- Compresses air in the second, smaller stage of a diesel's turbocharging.
- Sits on a steel shaft whose stem is 5.012 mm across, then 5 mm at the threaded end. It is clamped between a flat collar at its back face and an M5 nut 19 mm further on.
- Runs in a housing bored for a wheel 50 mm across, 5 mm wide at the rim and 36 mm at the inlet, with a 6 mm radius between. The gap is to be 0.4 mm.
- Speed up to 120,000 rpm, anticlockwise seen from the inlet; air up to about 180 °C, as there is no cooler between the stages.
- Must balance well and be cheap to repeat: 40,000 a year.

Weight loads the wheel itself at this speed, so it is aluminium: A356, investment cast. Eight blades are upright, then curl 3.5 mm sideways at the inlet to meet the air. They have no further twist, so a wax die with four slides can draw them. That keeps the price down and costs some flow.

Blades taper from 1.5 mm at the hub to 1 mm at the rim, which takes mass off the fast end. As drawn, they meet the hub and disc in sharp corners, where speed pulls and bends them and cracks would start. The wax die must round these roots to 0.8 mm before the wheel is made. The back disc is 1.5 mm at the rim and sweeps up into a hub 11 mm across. The 5 mm bore is reamed and grips the stem by 0.012 mm, which centres the wheel at assembly. At full speed the bore grows by up to 0.015 mm, and at 180 °C by another 0.007 mm against the steel. The grip is then gone, with up to 0.01 mm of play, and the nut's clamping alone must hold the wheel in place.

The tip runs at 314 m/s. As a flat bored disc the wheel would see 0.83 × 2,680 × 314² = 219 MPa, and cast A356, heat-treated to T6, yields near 200 when cold and well below that at 180 °C. The thin rim helps, but it needs a spin test at that heat or a stronger alloy.

The part in CadQuery (millimetres):

```python
"""HP compressor wheel."""

from math import cos, radians, sin, tan
import cadquery as cq

STEM = 5
RIM = 25
EYE = 18
WIDTH = 5  # of the blades at the rim, from the back face
LENGTH = 18
NOSE = 5.5
BEND = 6  # radius of the housing's shroud line
CURL = 3.5  # of the blades at the eye; its sign is the hand
TIP_GAP = 0.4
DISC = 1.5
BLADES, COLD_BLADE = 8, (1.6, 1)  # eight without twist, so that a die with four slides draws; thickness at 2.75 and 26 mm from the axis, where the loft starts and ends


def turned(profile):
    """A profile of (r, z) turned about z; a third number rounds that corner."""
    line = cq.Workplane("XZ").moveTo(*profile[0])
    for before, point, after in zip(profile, profile[1:], profile[2:] + profile[:1]):
        if len(point) == 2:
            line = line.lineTo(*point)
            continue
        x, y, r = point
        corner = cq.Vector(x, y)
        back = (cq.Vector(*before[:2]) - corner).normalized()
        ahead = (cq.Vector(*after[:2]) - corner).normalized()
        half = back.getAngle(ahead) / 2
        start = corner + back * (r / tan(half))
        middle = corner + (back + ahead).normalized() * (r / sin(half) - r)
        end = corner + ahead * (r / tan(half))
        line = line.lineTo(start.x, start.y).threePointArc((middle.x, middle.y), (end.x, end.y))
    return line.close().revolve(360, (0, 0, 0), (0, 1, 0)).rotate((0, 0, 0), (0, 0, 1), 20)


def blade_section(x, t):
    """A blade seen from its tip: upright, then curled through 50 degrees."""
    knee = LENGTH - CURL / tan(radians(25))
    bend = CURL / (1 - cos(radians(50)))

    def on(side, angle):
        r = bend - side
        return bend - r * cos(radians(angle)), knee + r * sin(radians(angle))

    return (
        cq.Workplane("YZ", origin=(x, 0, 0))
        .moveTo(-t / 2, 0)
        .lineTo(t / 2, 0)
        .lineTo(t / 2, knee)
        .threePointArc(on(t / 2, 25), on(t / 2, 50))
        .lineTo(*on(-t / 2, 50))
        .threePointArc(on(-t / 2, 25), (-t / 2, knee))
        .close()
        .val()
    )


shroud = turned(
    [(0, 0), (RIM, 0), (RIM, WIDTH), (EYE, WIDTH, BEND + TIP_GAP), (EYE, LENGTH + 1), (0, LENGTH + 1)]
)

hub = turned(
    [(0, 0), (RIM, 0), (RIM, DISC), (NOSE + 1, DISC + 1, LENGTH / 1.6), (NOSE, LENGTH + 1), (0, LENGTH + 1)]
)

sections = [blade_section(x, t) for x, t in zip((NOSE / 2, RIM + 1), COLD_BLADE)]
blade = cq.Workplane(obj=cq.Solid.makeLoft(sections, True)).intersect(shroud)

wheel = hub
for i in range(BLADES):
    wheel = wheel.union(blade.rotate((0, 0, 0), (0, 0, 1), i * 360 / BLADES))

bore = cq.Workplane("XY", origin=(0, 0, -1)).circle(STEM / 2).extrude(LENGTH + 3)

result = wheel.cut(bore)
```
